Cables run through the middle of a robot's forearm drive and must not touch its fast hollow shaft. Design the tube that shields them. It turns with the forearm, at up to 50 rpm, while the shaft round it turns the other way at 2,500 rpm.

Distances run backward from a shoulder in the forearm's aluminium flange. The flange's bore is 44.97 mm from 0 to 28.5 mm. The reducer's input has a 46 mm bore from 72 to 103 mm, and the shaft a 47 mm bore from there to 250 mm. A sealed ball bearing, 45 mm bore and 7 mm wide, sits in the rear cover from 253 to 260 mm. Rubber edge bushes of 42 mm press into the tube's bore at both ends. The cables may press sideways with 50 N, and they rub as the joint turns. There is one in each robot, so 400 a year.

The bearing, the flange and the 46 mm bore leave little choice outside: one diameter of 45.01 mm from end to end. It presses 0.04 mm tight into the flange, up to the shoulder, and fits the bearing. The closest moving part is still 0.5 mm away.

The wall is 1.87 mm, which gives a 41.28 mm bore for the bushes. Over 225 mm between flange and bearing, 50 N bends it by about 0.001 mm, so it can't touch the shaft.

I saw it from 304 tube of 50.8 x 4.76 mm, which already has the 41.28 mm bore. Centred on that bore, both ends are turned to 264 mm length and the outside to 45.01 mm, with 0.2 mm left on the two seats for grinding. Stainless steel needs no coating that the cables could rub off. The seats are ground, and the bore is polished for the cables. The tube ends about 4 mm behind the bearing. All edges have a 0.5 mm chamfer, so it starts easily into the press fit.

CAD program (build123d, mm):

```python
"""Guide tube. z runs forward: the front end, at the flange's shoulder, is at z = 312, and the rear end at z = 48."""

from typing import NamedTuple
from build123d import *

UP = Plane.XY
LEAD_IN = 0.5


class Round(NamedTuple):
    """A turned shape. outside and inside run h, diameter, h, diameter, ... h; edge is the chamfer."""
    outside: tuple
    inside: tuple = ()
    edge: float = LEAD_IN


GUIDE_TUBE = Round((48, 45.01, 312), (48, 41.28, 312))


def polygon(corners):
    """The face inside corners (u, v) or (u, v, fillet radius)."""
    with BuildSketch() as sketch:
        with BuildLine():
            Polyline([c[:2] for c in corners], close=True)
        make_face()
        for c in corners:
            if len(c) > 2:
                fillet(sketch.vertices().sort_by_distance((*c[:2], 0))[0], c[2])
    return sketch.sketch.face()


def spin(corners, plane=UP, mode=Mode.ADD, angle=360):
    """Revolves corners (r, h) about the plane's normal."""
    return revolve(plane.location * (Plane.XZ * polygon(corners)), Axis(plane.origin, plane.z_dir), angle, mode=mode)


def stairs(steps):
    return [(d / 2, h) for k, d in enumerate(steps[1::2]) for h in steps[2 * k:2 * k + 3:2]]


def contour(shape):
    """The section of a turned shape as (r, h), up the outside and down the inside, its outer corners chamfered."""
    outside, inside = stairs(shape.outside), stairs(shape.inside)[::-1]
    if not inside:
        inside = [(0, outside[-1][1]), (0, outside[0][1])]
    elif inside[0][1] < outside[-1][1]:
        inside = [(0, outside[-1][1]), (0, inside[0][1]), *inside]
    points, broken = [Vector(p) for p in outside + inside], []
    for a, b, c in zip(points[-1:] + points, points, points[1:] + points[:1]):
        size = min(shape.edge, (b - a).length * 0.4, (c - b).length * 0.4)
        if b.X > 0 and (b - a).cross(c - b).Z > 0 and size > 0.1:
            broken += [b - (b - a).normalized() * size, b + (c - b).normalized() * size]
        else:
            broken.append(b)
    return [(p.X, p.Y) for p in broken]


def turned(shape, plane=UP, mode=Mode.ADD):
    return spin(contour(shape), plane, mode)


shape = GUIDE_TUBE

with BuildPart() as piece:
    turned(shape)

result = piece.part
```
